The operator of a large printer wants hand tools and spare nozzles within reach, in a recess behind the chamber's left wall. From the machine's middle at floor level, the wall's back face is 1022 mm to the left, and its opening reaches from 505 to 625 mm forward and from 240 to 1395 mm in height; two small steel shelves go in at 985 and 1262 mm. Behind the wall, a lifting nut with its screw heads passes up and down as near as 501 mm forward, a fixed plate below has its top at 237 mm and its screw heads at 237.3 mm, and the outer skin is 1330 mm to the left. The chamber is warm and dry, the load is a few kilograms, and 60 are needed a year.

The opening sets the width and height, so depth and wall are mine. I fold a five-sided box from 1.5 mm DC01, 120 x 1155 mm inside and 60 mm deep, which takes pliers or a nozzle without hiding them. Steel welds to the wall and to the shelves, and can be painted with them.

Clearances decide the wall. With 1.5 mm sheet the side stands at 503.5 mm, 2.5 mm from the passing screw heads, and the bottom at 238.5 mm, 1.5 mm above the plate and 1.2 mm above its screw heads. A 3 mm wall would foul those heads. For the same reason the box has no outward rim: its four flanges end on the wall's back face and are welded there. They stop 0.2 mm short at the corners so that they fold freely.

The model, in build123d:

```python
"""Niche."""

import math
from build123d import *

T = 1.5
NICHE_X = (-625, -505)
NICHE_Z = (240, 1395)
NICHE_DEEP = 60
TUBE = 80
FRAME_Y = 1062
INNER = FRAME_Y - TUBE / 2
RIGHT = (0, -1, 0)


def on_y(y, points):
    return [(x, y, z) for x, z in points]


def rect(u0, u1, v0, v1):
    return [(u0, v0), (u1, v0), (u1, v1), (u0, v1)]


def flange(a, b, way, height, inset=0):
    """The facet that stands on the edge a-b, reaches so far that way, and is shorter by inset at both ends."""
    a, b, out = Vector(a), Vector(b), Vector(way) * height
    step = (b - a).normalized() * inset
    return [a + step, b - step, b - step + out, a + step + out]


def tray(corners, way, height, edges=None, inset=T + 0.2):
    """A base and the flanges on its edges (all, or those listed)."""
    return [corners] + [flange(corners[k], corners[(k + 1) % len(corners)], way, height, inset) for k in edges or range(len(corners))]


def sheet(t, out, *facets, r=None):
    """Folded sheet with inner radius t, or r (one for all bends, or one each). The facets are outlines on one of its faces, sharp-cornered; the first one looks toward out,
    and each other one is bent from an earlier one with which it shares an edge."""
    def sides(loop):
        return list(zip(loop, loop[1:] + loop[:1]))

    def normal(loop):
        return sum((a.cross(b) for a, b in sides(loop)), Vector()).normalized()

    def shared(child):
        for k, parent in enumerate(loops):
            for a, b in sides(parent):
                e = (b - a).normalized()
                for c, d in sides(child):
                    lo, hi = sorted(((c - a).dot(e), (d - a).dot(e)))
                    if max((c - a).cross(e).length, (d - a).cross(e).length) < 1e-4 and min(hi, (b - a).length) - max(lo, 0) > 1:
                        return k, a, e, (b - a).length, lo, hi, (d - c).dot(e) > 0
        raise ValueError("a facet shares no edge")

    first = [Vector(p) for p in facets[0]]
    loops, bends = [first if normal(first).dot(Vector(out)) > 0 else first[::-1]], []
    faces = [Face(Wire.make_polygon(loops[0]))]
    for facet, inner in zip(facets[1:], r if isinstance(r, tuple) else [r or t] * len(facets)):
        child = [Vector(p) for p in facet]
        k, a, e, length, lo, hi, reverse = shared(child)
        loops.append(child[::-1] if reverse else child)
        faces.append(Face(Wire.make_polygon(loops[-1])))
        n = normal(loops[k])
        u, v = e.cross(n), e.cross(normal(loops[-1]))
        radius = inner + t * (v.dot(n) < 0)
        angle = u.get_angle(v)
        back = radius * math.tan(math.radians(angle / 2))
        for j, way, own, other in ((k, -u, (0, length), (lo, hi)), (-1, v, (lo, hi), (0, length))):  # the bend's room, with reliefs
            start = other[0] - 2 * t if other[0] - own[0] > 6 * t else own[0] - 4 * back
            end = other[1] + 2 * t if own[1] - other[1] > 6 * t else own[1] + 4 * back
            faces[j] = faces[j].cut(Face(Wire.make_polygon(flange(a + e * start, a + e * end, way, back)))).faces()[0]
        bends.append((k, len(loops) - 1, a, e, u, v, n, angle, radius, back))
    solids = [Solid.extrude(face, normal(loop) * -t) for face, loop in zip(faces, loops)]
    for k, j, a, e, u, v, n, angle, radius, back in bends:
        spans = [[(Vector(p) - a).dot(e) for p in faces[i].vertices() if (Vector(p) - line).cross(e).length < 1e-4] for i, line in ((k, a - u * back), (j, a + v * back))]
        p, q = (a - u * back + e * s for s in (max(map(min, spans)), min(map(max, spans))))
        side = 1 if v.dot(n) < 0 else -1
        solids.append(Solid.revolve(Face(Wire.make_polygon(flange(p, q, n, -t))), angle, Axis(p - n * radius * side, e * side)))
    add(solids[0].fuse(*solids[1:], tol=1e-5).clean() if bends else solids[0])


with BuildPart() as p:
    sheet(T, RIGHT, *tray(on_y(INNER + NICHE_DEEP, rect(*NICHE_X, *NICHE_Z)), RIGHT, NICHE_DEEP, inset=0.2))

result = p.part
```
